Design the plate that closes the rear of a robot's elbow housing and carries the motor that turns the forearm by a belt.

Datum: the housing's rear face and the hollow drive shaft's axis; y left, z up.
- Housing: Ø60 bore, four M5 threads on Ø76, at 45°.
- Shaft: its Ø35 end passes through to the rear. A 47 × 7 ball bearing is pressed on it, with its front 3 mm ahead of the datum face. The outer ring must be free to slide.
- Motor: in front of the plate, its face on the datum plane, 110 mm to the left. Ø50 spigot, four M5 threads on Ø70, at 45°. The belt has a fixed length and needs 3 mm of adjustment.
- The pulleys' rims start 14 mm behind the datum face; the motor's pulley has a Ø19 hub that starts at 7 mm.
- A belt cover screws on behind with M4 at (−38, 0), (58, ±33.5) and (140, 0).
- Belt pull about 64 N at peak; 300 a year.

Shaft bearing and motor share this plate, so cutting both seats in one clamping on the mill keeps their axes parallel. That, and the stepped seats on both faces, is why it is milled from 6061.

The pulleys leave 14 mm; I take 12. A 3 mm spigot of Ø59.96 centres the plate in the housing. Inside it the bearing seat is Ø47.02 and 8 mm deep for a ring 7 mm wide, so the ring can slide as the shaft warms. Behind it a Ø43 hole clears the shaft.

The motor's spigot opening and its four screw holes are slots, 3 mm longer than wide, along the line between the shafts. Sliding the motor tensions the belt. All M5 heads are sunk 5.5 mm from the rear, out of the pulleys' way, which leaves 6.5 mm under each head. The cover's four M4 threads go through the plate.

CAD program (CadQuery, mm):

```python
"""J4 motor plate, for the joint that turns the forearm.

x points forward, y left and z up. The housing's rear face is at x = 96, and the drive shaft's axis at y = 0, z = 200.
"""

import math
import cadquery as cq

FOREARM_OFFSET = 200
CLEAR = {3: 3.4, 4: 4.5, 5: 5.5, 6: 6.6, 8: 9, 10: 11, 12: 13.5, 16: 18}
COUNTERBORE = {3: 6, 4: 8, 5: 10, 6: 11, 8: 15, 10: 18, 12: 20}
LEAD_IN = 0.5
SLIP = 0.04  # off the diameter of a spigot
SLIDE, FLOAT = 0.02, 0.5  # play round an outer ring whose inner ring is pressed on, and the room beside it


def circle_of(d, count, start=0, at=(0, 0)):
    angles = [math.radians(start + 360 * k / count) for k in range(count)]
    return [(at[0] + d / 2 * math.cos(a), at[1] + d / 2 * math.sin(a)) for a in angles]


SERVO_60 = {"spigot": 50, "circle": 70}
SPIGOT_HEIGHT = 3
BEARING_6807 = (35, 47, 7)
J4_ENDS = (96, 297)
J4_REAR_SEAT = [(60, J4_ENDS[0], 112)]
J4_AXIS = (0, FOREARM_OFFSET)
J4_MOTOR_AT = (110, FOREARM_OFFSET)
WING, WING_END, WING_HALF = 12, 148, 38
WING_SCREWS = circle_of(76, 4, 45, J4_AXIS)
WING_COVER_SCREWS = [(-38, FOREARM_OFFSET), (58, FOREARM_OFFSET + 33.5), (58, FOREARM_OFFSET - 33.5), (140, FOREARM_OFFSET)]
TENSION = 3  # length of the slots that tension a belt


def motor_holes(servo, at=(0, 0), turn=0):
    return circle_of(servo["circle"], 4, 45 + turn, at)


def wing_outline():
    z, hub = FOREARM_OFFSET, 46
    return [(-hub, z - hub - 2), (WING_END, z - WING_HALF), (WING_END, z + WING_HALF), (-hub, z + hub + 2)]


J4_BEARING_AT = J4_ENDS[0] + SPIGOT_HEIGHT  # the front of the rear bearing
J4_PLATE_FLOOR = J4_BEARING_AT - BEARING_6807[2] - 2 * FLOAT

front, back = J4_ENDS[0], J4_ENDS[0] - WING
rear_plane = cq.Workplane("YZ", origin=(back, 0, 0))
spigot_plane = cq.Workplane("YZ", origin=(J4_BEARING_AT, 0, 0))

# plate and spigot
part = (
    rear_plane.polyline(wing_outline()).close().extrude(front - back)
    .edges("|X and <Y").fillet(45)
    .edges("|X and >Y").fillet(12)
)
spigot = (
    cq.Workplane("YZ", origin=(back, 0, 0))
    .pushPoints([J4_AXIS])
    .circle((J4_REAR_SEAT[0][0] - SLIP) / 2)
    .extrude(J4_BEARING_AT - back)
)
part = part.union(spigot)

# bearing seat with its lead-in
part = (
    part.copyWorkplane(spigot_plane)
    .pushPoints([J4_AXIS])
    .cboreHole(43, BEARING_6807[1] + SLIDE, J4_BEARING_AT - J4_PLATE_FLOOR)
    .faces(">X").edges(cq.selectors.RadiusNthSelector(0)).chamfer(LEAD_IN)
)

# screw holes, and the slots for the motor
motor_screws = motor_holes(SERVO_60, J4_MOTOR_AT)
motor_bore = SERVO_60["spigot"] + 0.1
part = (
    part.copyWorkplane(rear_plane)
    .pushPoints(WING_SCREWS).circle(CLEAR[5] / 2).cutBlind(WING)
    .pushPoints(WING_SCREWS).circle(COUNTERBORE[5] / 2).cutBlind(5.5)
    .pushPoints(WING_COVER_SCREWS).circle(4 / 2).cutBlind(WING)
    .pushPoints([J4_MOTOR_AT]).slot2D(motor_bore + TENSION, motor_bore).cutBlind(WING)
    .pushPoints(motor_screws).slot2D(CLEAR[5] + TENSION, CLEAR[5]).cutBlind(WING)
    .pushPoints(motor_screws).slot2D(COUNTERBORE[5] + TENSION, COUNTERBORE[5]).cutBlind(5.5)
)

result = part
```
